- Carries a fan motor's four support arms inside a thin sheet-steel fan ring.
- Ring: 612 bore, 1.5 thick; M6 bolts pass through it from outside.
- Arms: flat steel, 50 wide along the fan axis and 4 thick, at 0°, 90°, 180° and 270°, welded to this part's inner face. The edges of arms and part nearest the outlet are level.
- Load: motor and impeller, 16 kg together, and 7.5 N·m of motor torque.
- The fan turns at 23 Hz. The support's lowest vibration must lie well above that.
- Wet air flows past it all the time.
- One per cooler, 4,000 a year.

Stiffness decides this part. The thin ring would flex wherever an arm met it, so the arms end on a closed hoop of 6 mm steel. Bending stiffness goes with the cube of thickness, so the hoop is 64 times as stiff as a 1.5 mm band of the same width.

It is 50 mm wide, like the arms, which are then welded over their full width. Its outside diameter is 611 mm. The 0.5 mm gap all round leaves room for zinc and for a ring that is not quite round.

Eight 7 mm holes lie on the middle of the width, 22.5° either side of each arm. The bolts therefore share each arm's load evenly and stay clear of the welds.

S235 strip is rolled and welded shut. The finished support is hot-dip galvanised in one piece, so the zinc covers the welds too. I estimate its lowest mode at 35 Hz, still to be tested.

The part in CadQuery (millimetres):

```python
"""Motor hoop."""

import math

import cadquery as cq

RING_BORE = 612
ARM_W = 50
HOOP_R, HOOP_T, HOOP_ANGLES, RING_BOLT_HOLE = RING_BORE / 2 - 0.5, 6, [22.5 + 45 * k for k in range(8)], 7


def radial(angle, r, z):
    """A place on a cylinder; z points outward."""
    a = math.radians(angle)
    x, y = math.cos(a), math.sin(a)
    return cq.Plane(origin=(r * x, r * y, z), xDir=(0, 0, -1), normal=(x, y, 0))


HOOP_HOLES = [(angle, ARM_W / 2, RING_BOLT_HOLE) for angle in HOOP_ANGLES]
r = HOOP_R
wall = HOOP_T
length = ARM_W
holes = HOOP_HOLES

result = cq.Workplane("XY").circle(r).circle(r - wall).extrude(-length)
for angle, back, d in holes:
    drill = cq.Workplane(radial(angle, r, -back)).workplane(offset=1).circle(d / 2).extrude(-(wall + 2))
    result = result.cut(drill)
```
